Design the plate that ties the closed end of a PTFE bellows to the shaft that moves it. Take the bellows' end face as datum. Its collar is 130 mm in diameter and reaches 7 mm back from there. Behind the collar lies a split ring, 152 mm outside, with eight M5 threads on a 140 mm circle. On the other side a 19.95 mm shaft stands on the axis, with an M10 thread in its end. The cylinder around is 157 mm in bore, and at full travel its end wall comes within 10.4 mm of the datum. When the pump stalls, the shaft holds the plate against 6.9 kN of air load. Driving air and traces of acid vapour surround it. The pump needs two, so 1,200 a year.

The end wall leaves 10.4 mm, so the disc is 9 mm thick and no screw head may stand proud. One countersunk M10 screw from the bellows' side holds the shaft, at 6,900/58 = 119 MPa. Its head sinks into a 23 mm countersink, and the bellows' end then covers it.

The collar sits in a 130.2 mm recess, 6.8 mm deep. The collar is 7 mm, so the rim stops 0.2 mm short of the split ring and the screws squeeze the PTFE first. A 0.5 mm lead-in helps the collar enter. Eight 5.5 mm holes on the 140 circle have counterbores 8.2 mm deep, which hide the M5 heads and their lock washers.

At 152 mm outside, the plate clears the cylinder by 2.5 mm. It is turned from 304 stainless, with recess and countersink in one chucking so that collar and shaft share an axis, then drilled and passivated against the vapour.

CAD program (build123d, mm):

```python
"""Bellows plate. Its rim stands short of the split ring, so that the screws squeeze the collar first.

z = 0 is the face on the shaft's side, and z points toward the shaft; the datum, the bellows' end face, lies at z = -9."""

from math import cos, radians, sin
from build123d import *

LEAD_IN = 0.5  # at the recess's mouth
COLLAR_D, COLLAR_T, COLLAR_SQUEEZE = 130, 7, 0.2
DISC_D, DISC_T, RECESS_D, DISC_HOLE, DISC_SINK = 152, 9, COLLAR_D + 0.2, 10.5, 23  # the sink takes an ISO 10642 M10 head
DISC_BOLT_CIRCLE = 140
DISC_BOLTS = 8
BOLT_HOLE = 5.5
COUNTERBORE_D = 9.5
COUNTERBORE_DEPTH = 8.2
BOLTS = [(DISC_BOLT_CIRCLE / 2 * cos(radians(a)), DISC_BOLT_CIRCLE / 2 * sin(radians(a))) for a in [(k + 0.5) * 360 / DISC_BOLTS for k in range(DISC_BOLTS)]]


def turned(*points):
    """A body of revolution about z, from (diameter, z) corners."""
    with BuildPart() as body:
        with BuildSketch(Plane.XZ):
            Polygon(*[(d / 2, z) for d, z in points], align=None)
        revolve(axis=Axis.Z)
    return body.part


rim = COLLAR_SQUEEZE - DISC_T - COLLAR_T
with BuildPart() as plate:
    add(turned((DISC_HOLE, 0), (DISC_HOLE, (DISC_SINK - DISC_HOLE) / 2 - DISC_T), (DISC_SINK, -DISC_T), (RECESS_D, -DISC_T), (RECESS_D, rim + LEAD_IN),
               (RECESS_D + 2 * LEAD_IN, rim), (DISC_D, rim), (DISC_D, -0.5), (DISC_D - 1, 0)))
    with Locations(*BOLTS):
        CounterBoreHole(BOLT_HOLE / 2, COUNTERBORE_D / 2, COUNTERBORE_DEPTH)

result = plate.part
```
